- Housing and twin cylinder of an air slide table; 3,000 a year.
- Datum: base, rear face, centre plane (mm).
- 12 mm pistons, seals 12.7 free, 10 off centre, 8 up, entering from the rear. Front covers: 13.8 flange 7 thick, 11.9 spigot. Rear covers: 13.9 flange 1 thick, 12.9 spigot. DIN 472 14 x 1 circlips.
- Rails 7 wide, 13 off centre, 17.2 up, from 7 to the front face at 147; M2 x 4 screws every 15 to 139. Table: 50 wide, underside 18.7.
- Base: M5 on centre at 23, 59, 95, 131, also passing M4 from above; 4 mm dowels 19 right of centre at 59 and 131.
- Right: M5 ports at 13 and 126.5, 8 up, each feeding both bores; an 11-wide bracket at 139.5, M4 at 5 and 13 up, struck forward, 480 N.
- Rear: bracket, M4 at 0 and 20 right, 4.5 and 12.5 up, struck backward, 480 N at 23.5 up.
- Left: two round 4 mm switches.
- Air 0.7 MPa, proof 1.2.

Nearly everything here runs lengthwise, so I extrude 6061-T6 with pilot bores and switch grooves, saw it to 147 mm and mill the rest. The bores are honed and hard anodised for the seals.

The section is 50 x 18.2 mm. That leaves a 1 mm shoulder beside each rail to push it against, and an 8 mm web between the bores for the M5 threads. All but the foremost rail-screw holes stop 0.84 mm from the bores, so every height is cut from the finished base.

One 2.5 mm drilling from each port crosses the near bore and the web into the far bore. A seal dragged over it would be cut. I therefore open the rear of each bore to 13 mm for 15 mm, past the rear airway, and a 30° lead-in then takes the 12.7 mm seal down to 12.

The front bracket sits in a 1 mm deep seat whose front wall takes the 480 N. Two shallow reliefs under the bores leave three lands to stand on.

The model, in build123d:

```python
"""Body."""

import math
from build123d import *

WIDTH = 50
FLANK = WIDTH / 2
LEAD_IN = 0.3  # chamfer at the mouths of holes
CORNER_R = 0.5  # corners of the extrusions
PITCH = {2: 0.4, 4: 0.7, 5: 0.8, 8: 1}  # ISO metric threads; the M8 is fine
DRILL_POINT = 140
BODY_L = 147
BODY_H = 18.2
RELIEF_W, RELIEF_DEEP = 10, 0.2  # two strips under the bores leave three lands to stand on
SENSOR_D, SENSOR_MOUTH, SENSOR_IN = 4.3, 3, 3.5  # C-slots for round 4 mm magnetic switches
SENSOR_Z = (5.5, 11.5)
BORE, BORE_X = 12, 10
BORE_Z = 8
MOUTH_D = 14  # the covers' step at both ends of a bore
FRONT_STEP, REAR_STEP = 10.2, 3.4  # depths of the steps
PLUG_SEAT_D, PLUG_SEAT_L = 13, 15  # the rear cover's seat runs past the airway: the pistons go in here, and their seals touch no cross hole
STEP_LEAD, PLUG_LEAD, STEP_LEAD_ANGLE = 0.4, 0.25, 30  # the seals' lead-ins into a bore and into that seat
CLIP_GROOVE_D, CLIP_GROOVE_W = 14.6, 1.1  # DIN 472 groove for a 14 bore
FRONT_CLIP, REAR_CLIP = 3, 2.2  # end face to the groove's inner wall
PORT_Y, PORT_DEEP = (13, 126.5), 5  # M5 ports: the rear one extends, the front one retracts
AIRWAY_D, AIRWAY_END = 2.5, -6  # one drilling from each port feeds both bores; 1.5 is too slender to drill so deep
MOUNT_PITCH, MOUNT_FIRST = 36, 23
MOUNT_Y = [MOUNT_FIRST + k * MOUNT_PITCH for k in range(4)]
MOUNT_DEEP, MOUNT_GRIP = 10, 13.5  # M5 from below, or M4 from above through this thickness
ACCESS_D = 8
DOWEL_D, DOWEL_SLOT, DOWEL_DEEP = 4, 5, 4  # for ISO 2338 pins of 4
REAM_STOCK, REAM_ROOM = 0.2, 0.5  # a reamed hole is drilled so much smaller and deeper
BASE_DOWEL_X, BASE_SLOT_Y, BASE_DOWEL_Y = 19, 59, 131
REAR_HOLES = [(x, z) for x in (0, 20) for z in (4.5, 12.5)]  # M4
REAR_HOLE_DEEP = 6.1
SEAT_DEEP = 1  # seat of the front bracket
SEAT_PLAY = 0.1  # the bracket lies against the front wall, toward which it is struck, and has this play at the rear one
RAIL_X, RAIL_Z = 13, 17.2
RAIL_W = 7
RAIL_SEAT_W = 7.5  # its inner wall, 1 high, is the rail's datum
RAIL_END = 8
RAIL_PITCH = 15
RAIL_HOLES = 9
RAIL_Y = [BODY_L - RAIL_END - k * RAIL_PITCH for k in reversed(range(RAIL_HOLES))]
RAIL_TAP_DEEP = 2.1
RAIL_THROUGH = 4.5  # the foremost holes run out into the covers' steps, on the open side of both seals
BRACKET_T = 11
FRONT_BRACKET_BACK = 2  # behind the body's front face
FRONT_BRACKET_Y = BODY_L - FRONT_BRACKET_BACK - BRACKET_T / 2
FRONT_BRACKET_HOLES, FRONT_BRACKET_TAP_DEEP = (5, 13), 5.6  # heights of its M4 screws
FRONT_SEAT_Y = FRONT_BRACKET_Y - SEAT_PLAY / 2
DOWN = (0, 0, -1)
RIGHT = (1, 0, 0)
FORWARD = (0, 1, 0)
BACK = (0, -1, 0)
STANDING = (Align.CENTER, Align.CENTER, Align.MIN)


def at(x, y, z, way):
    """A place whose own z points the given way."""
    return Plane((x, y, z), x_dir=(0, 1, 0) if way[0] else (1, 0, 0), z_dir=way).location


def across(y):
    """The cross section at y: sketch x is x, sketch y is z, and it extrudes rearward."""
    return Plane.XZ.offset(-y)


def turned(points):
    """A solid of revolution about z from (diameter, z) points."""
    with BuildPart() as solid:
        with BuildSketch(Plane.XZ):
            with BuildLine():
                Polyline(*[(d / 2, z) for d, z in points], close=True)
            make_face()
        revolve(axis=Axis.Z)
    return solid.part


def point_of(d):
    return d / 2 / math.tan(math.radians(DRILL_POINT / 2))


def core_of(thread):
    return thread - PITCH[thread]


def drilled_for(thread, deep):
    return deep + 1.5 * PITCH[thread] + 0.02


def hole(*steps, lead=LEAD_IN, pointed=False):
    """The room of a hole below z = 0: (diameter, depth) steps under a chamfered mouth."""
    points, top = [(0, 0)], -lead
    if lead:
        points.append((steps[0][0] + 2 * lead, 0))
    for d, deep in steps:
        points += [(d, top), (d, -deep)]
        top = -deep
    return turned(points + [(0, top - pointed * point_of(steps[-1][0]))])


def tapped(thread, deep, pointed=True, lead=LEAD_IN):
    return hole((thread, deep), (core_of(thread), drilled_for(thread, deep)), lead=lead, pointed=pointed)


def dowel_hole(d, deep):
    return hole((d, deep), (d - REAM_STOCK, deep + REAM_ROOM), pointed=True)


def bore_mouth(clip, *steps):
    """The room of a bore's mouth below z = 0: the circlip's groove, then steps of (depth, the diameter beyond it, lead-in)."""
    points, wide = [(0, 0), (MOUTH_D + 2 * LEAD_IN, 0), (MOUTH_D, -LEAD_IN), (MOUTH_D, CLIP_GROOVE_W - clip), (CLIP_GROOVE_D, CLIP_GROOVE_W - clip), (CLIP_GROOVE_D, -clip), (MOUTH_D, -clip)], MOUTH_D
    for deep, d, lead in steps:
        under = -deep - lead / math.tan(math.radians(STEP_LEAD_ANGLE))
        points += [(wide, -deep), (d + 2 * lead, -deep), (d, under)]
        wide = d
    return turned(points + [(0, under)])


def body_section():
    with BuildSketch() as section:
        Rectangle(WIDTH, BODY_H, align=(Align.CENTER, Align.MIN))
        with Locations(*[(SENSOR_IN - FLANK, z) for z in SENSOR_Z]):
            Circle(SENSOR_D / 2, mode=Mode.SUBTRACT)
            Rectangle(SENSOR_IN, SENSOR_MOUTH, align=(Align.MAX, Align.CENTER), mode=Mode.SUBTRACT)
        fillet(section.vertices(), CORNER_R)
        with Locations((-BORE_X, 0), (BORE_X, 0)):
            Trapezoid(RELIEF_W, RELIEF_DEEP, 45, align=(Align.CENTER, Align.MIN), mode=Mode.SUBTRACT)
    return section.sketch


seat = FLANK - SEAT_DEEP
with BuildPart() as body:
    with BuildSketch(across(BODY_L)):
        add(body_section())
        with Locations((-BORE_X, BORE_Z), (BORE_X, BORE_Z)):
            Circle(BORE / 2, mode=Mode.SUBTRACT)
    extrude(amount=BODY_L)
    # Steps, circlip grooves and lead-ins at both ends of the bores
    with Locations(*[at(s * BORE_X, BODY_L, BORE_Z, FORWARD) for s in (-1, 1)]):
        add(bore_mouth(FRONT_CLIP, (FRONT_STEP, BORE, STEP_LEAD)), mode=Mode.SUBTRACT)
    with Locations(*[at(s * BORE_X, 0, BORE_Z, BACK) for s in (-1, 1)]):
        add(bore_mouth(REAR_CLIP, (REAR_STEP, PLUG_SEAT_D, PLUG_LEAD), (PLUG_SEAT_L, BORE, STEP_LEAD)), mode=Mode.SUBTRACT)
    # Rail seats and their M2 holes
    with Locations(*[(s * (RAIL_X + (RAIL_SEAT_W - RAIL_W) / 2), BODY_L / 2, RAIL_Z) for s in (-1, 1)]):
        Box(RAIL_SEAT_W, BODY_L, BODY_H - RAIL_Z, align=STANDING, mode=Mode.SUBTRACT)
    with Locations(*[(s * RAIL_X, y, RAIL_Z) for s in (-1, 1) for y in RAIL_Y]):
        add(tapped(2, RAIL_TAP_DEEP, lead=0), mode=Mode.SUBTRACT)
    with Locations(*[(s * RAIL_X, RAIL_Y[-1], RAIL_Z) for s in (-1, 1)]):
        Hole(core_of(2) / 2, RAIL_THROUGH)
    # Mounting holes, dowel hole and dowel slot
    with Locations(*[at(0, y, 0, DOWN) for y in MOUNT_Y]):
        add(hole((5, MOUNT_DEEP), (core_of(5), BODY_H)), mode=Mode.SUBTRACT)
    with Locations(*[(0, y, BODY_H) for y in MOUNT_Y]):
        add(hole((ACCESS_D, BODY_H - MOUNT_GRIP)), mode=Mode.SUBTRACT)
    with Locations(at(BASE_DOWEL_X, BASE_DOWEL_Y, 0, DOWN)):
        add(dowel_hole(DOWEL_D, DOWEL_DEEP), mode=Mode.SUBTRACT)
    with BuildSketch():
        with Locations((BASE_DOWEL_X, BASE_SLOT_Y)):
            SlotOverall(DOWEL_SLOT, DOWEL_D, rotation=90)
    extrude(amount=DOWEL_DEEP, mode=Mode.SUBTRACT)
    # Ports and airways
    with Locations(*[at(FLANK, y, BORE_Z, RIGHT) for y in PORT_Y]):
        add(tapped(5, PORT_DEEP), mode=Mode.SUBTRACT)
        add(hole((AIRWAY_D, FLANK - AIRWAY_END), lead=0), mode=Mode.SUBTRACT)
    # Seat of the front bracket, and the holes of both brackets
    with Locations((seat, FRONT_SEAT_Y, 0)):
        Box(SEAT_DEEP, BRACKET_T + SEAT_PLAY, BODY_H, align=(Align.MIN, Align.CENTER, Align.MIN), mode=Mode.SUBTRACT)
    with Locations(*[at(seat, FRONT_BRACKET_Y, z, RIGHT) for z in FRONT_BRACKET_HOLES]):
        add(tapped(4, FRONT_BRACKET_TAP_DEEP, pointed=False), mode=Mode.SUBTRACT)
    with Locations(*[at(x, 0, z, BACK) for x, z in REAR_HOLES]):
        add(tapped(4, REAR_HOLE_DEEP), mode=Mode.SUBTRACT)

result = body.part
```
